- Senses vacuum in a dial gauge: with vacuum inside and air outside, its free end must move a link pin about 1.6 mm at 1 bar.
- Datum: the pointer's axis, in the tube's mid-plane; x right, y up.
- Root: sealed for good in a pocket 11.1 (along the axis) x 1.7 mm and 3 mm deep. Its mouth is at x = 7, y = 20.12 and faces +x.
- Free end: at x = -22, y = 7.5, pointing up. It is closed gas-tight in a slot 0.64 mm wide and 5 mm deep, which carries the link pin at (-18.3, 4.5).
- Room: case bore 51.1 mm; the movement's plates fill a 41 mm circle; 6.5 mm to each side of the mid-plane.
- 25,000 cycles, air or nitrogen, -20 to 60 °C.
- Yearly need: 100,000.

The tube must flex 25,000 times, return to the same place and take solder. Phosphor bronze does this better than plain brass. Flat oval tubing, 11 x 1.6 mm with a 0.15 mm wall, is bent to shape.

The space between movement and case sets the radius at 22 mm, which leaves 2.75 mm to the case. The arc covers 240 degrees, and the remaining gap takes root and tip. A short bend of 8 mm radius over 30 degrees joins the arc to the straight root.

I estimate a swing of 3.63 degrees at 1 bar. The link pin is 26 mm from the centre of the swing, so it moves 26 x 0.0634 = 1.65 mm, to be confirmed by test.

The last 5 mm are pinched to 11.7 x 0.35 mm. The walls then nearly meet, and solder seals the 0.05 mm seam.

The part in build123d (millimetres):

```python
"""Bourdon tube. The free end is pinched flat; solder fills the seam from edge to edge."""

from math import cos, radians
from build123d import *

BLOCK_W = 14
POCKET_L = 3
SOLDER_GAP = 0.05
TUBE_R = 22
TUBE_ARC = 240
TUBE_W = 1.6
TUBE_H = 11
TUBE_WALL = 0.15
KNEE_R, KNEE_ARC, TUBE_END = 8, 30, 7.5
PINCH_L, PINCH_H, PINCH_T = 5, 11.7, 2 * TUBE_WALL + SOLDER_GAP  # the solder in the seam is drawn as part of the tube
ROOT_Y = (TUBE_R - KNEE_R) * cos(radians(KNEE_ARC)) + KNEE_R


def tube_blank(end=TUBE_END):
    root = (BLOCK_W / 2 - POCKET_L, ROOT_Y, 0)
    with BuildPart() as tube:
        with BuildLine():
            run = PolarLine(root, POCKET_L, 0)
            for r, arc in ((KNEE_R, KNEE_ARC), (TUBE_R, TUBE_ARC)):
                run = JernArc(run @ 1, run % 1, r, -arc)
            if end:
                PolarLine(run @ 1, end, 90)
        with BuildSketch(Plane(root, x_dir=(0, 0, 1), z_dir=(1, 0, 0))):
            SlotOverall(TUBE_H, TUBE_W)
            SlotOverall(TUBE_H - 2 * TUBE_WALL, TUBE_W - 2 * TUBE_WALL, mode=Mode.SUBTRACT)
        sweep()
    return tube.part


across = Plane((-TUBE_R, 0, 0), x_dir=(0, 0, 1), z_dir=(0, 1, 0))
pinch = across.offset(TUBE_END - PINCH_L)
with BuildPart() as tube:
    for wall, mode in ((0, Mode.ADD), (TUBE_WALL, Mode.SUBTRACT)):
        with BuildSketch(across):
            SlotOverall(TUBE_H - 2 * wall, TUBE_W - 2 * wall)
        with BuildSketch(pinch):
            SlotOverall(PINCH_H - 2 * wall, PINCH_T - 2 * wall)
        loft(mode=mode)
    with BuildSketch(pinch):
        SlotOverall(PINCH_H, PINCH_T)
    extrude(amount=PINCH_L)
    add(tube_blank(0))

result = tube.part
```
